A robot's 14 kg battery drawer slides out rearward through the mouth of a narrow tub. Half out, it would tip and fall on somebody's feet. A post on each side of the drawer's front wall has to prevent that, and one of them also stops the drawer.

Datum: the front face of the drawer's front wall, on the drawer's centre plane, with heights from the road.

- Near its edge the front wall is aluminium sheet from 90 to 255 high, reaching 82 from the centre.
- The tub's side walls are 87 from the centre. Their inward flanges reach to 63, with undersides at 320.
- With the drawer in, other equipment begins 31 ahead of the wall.
- With the drawer 150 out, the post's rear face must meet a 10 mm latch pin. Its axis is 302 high, and its tip reaches in to 74 from the centre.
- Uplift on each post: 60 N. Pull against the latch: 300 N.
- The drawer must go back in without being aimed.
- 20 a year.

The post must run under the flange and meet the latch, so its place is fixed beside the drawer's edge, from 70 to 82 off centre. There the pin overlaps it by 8 mm.

It is a 12 × 12 bar shape, laser-cut from 12 mm 6061 plate, so the sloped top costs no extra operation. It is welded to the front wall from 110 up to the wall's edge at 255, and stands free above that. The latch pulls 47 mm above the edge: 300 N × 47 mm on 288 mm³ is 49 MPa, which welded 6061 bears.

The top is at 318.5, 1.5 mm under the flange. That is enough play to slide, and little enough to keep the drawer nearly level. The top falls by 15° toward the end that enters first, so the post finds its way under the flange.

The model, in OpenSCAD:

```openscad
// Drawer horn. Runs under the tub's flange, so that the drawn-out drawer can't tip; the right one meets the latch.
// x is measured from the post's own middle, which stands 76 from the drawer's centre plane; y runs rearward from the front wall's front face, and z up from the road.

$fn = 96;

sheet = 3;
tub_top = 325;
gasket_gap = 2;
tub_rim = tub_top - gasket_gap;
horn = 12;
horn_foot = 110;
horn_top = tub_rim - sheet - 1.5;
horn_lead = 15;

rotate([90, 0, 90])
    linear_extrude(height = horn, center = true)
        polygon([
            [-horn, horn_foot],
            [0, horn_foot],
            [0, horn_top],
            [-horn, horn_top - horn * tan(horn_lead)]
        ]);
```
